The wheel beams of a tracked robot rock on fixed pins between two arm plates. Each beam needs a pair of equal plain bearings that also keep it centred.

- Pin: 9.84 mm, anodised aluminium.
- Beam: 18 mm thick at the pin, bore 13 mm; the flat face round the bore is 18 mm across.
- Arm plates: inner faces 38 mm apart, with the beam midway.
- A second pin, 10 mm thick, stands 20 mm from the first.
- Motion: slow rocking through about 34°.
- Load: up to 300 N on a beam when the track pulls hard, shared by the pair.
- Mud and water, and nobody will grease it.

Four beams a robot make 800 bearings a year.

No grease, water, and slow rocking on an anodised pin call for a dry polymer. Acetal takes up little water and turns cleanly from rod, so 800 a year need no mould.

Each bush goes in from one face of the beam. Its body is 8.5 mm long, so the pair leaves a 1 mm gap in the middle and both flanges can seat. It is 0.08 mm over the 13 mm bore, a press fit. The 10 mm hole starts 0.16 mm over the pin. Pressing in takes about half of that, and the rest is running play.

Between beam and arm plate there are 10 mm to fill. The flange does it, 15 mm across and 9.85 mm long, so no loose spacer is needed and the beam floats 0.15 mm a side.

At 150 N a bush, counting only the length inside the beam, the pressure is 150 / (10 × 8.5) = 1.8 MPa, which is low for acetal.

The part in CadQuery (millimetres):

```python
"""Bogie bush."""

import cadquery as cq

LEAD = 0.4  # lead-in chamfer
GRIP = 0.08  # a press fit with polymer; each such bush or bearing is also trapped between two faces
BEAM_T = 18
PIN_D = 10
PIN_BUSH_D = 13
ARM_U = 19

END_PLAY = 0.15
BOGIE_BUSH_STEPS = [(PIN_BUSH_D + GRIP, BEAM_T / 2 - 0.5), (PIN_BUSH_D + 2, ARM_U - BEAM_T / 2 - END_PLAY)]
(spigot_d, spigot_length), (head_d, head_length) = BOGIE_BUSH_STEPS

spigot = cq.Workplane("XY").circle(spigot_d / 2).extrude(spigot_length).faces("<Z").edges().chamfer(LEAD)
head = (
    cq.Workplane("XY")
    .workplane(offset=spigot_length)
    .circle(head_d / 2)
    .extrude(head_length)
    .edges("%CIRCLE")
    .chamfer(LEAD)
)

result = (
    spigot.union(head)
    .faces(">Z")
    .workplane()
    .hole(PIN_D)
    .edges("%CIRCLE")
    .edges(cq.selectors.RadiusNthSelector(0))
    .chamfer(LEAD)
)
```
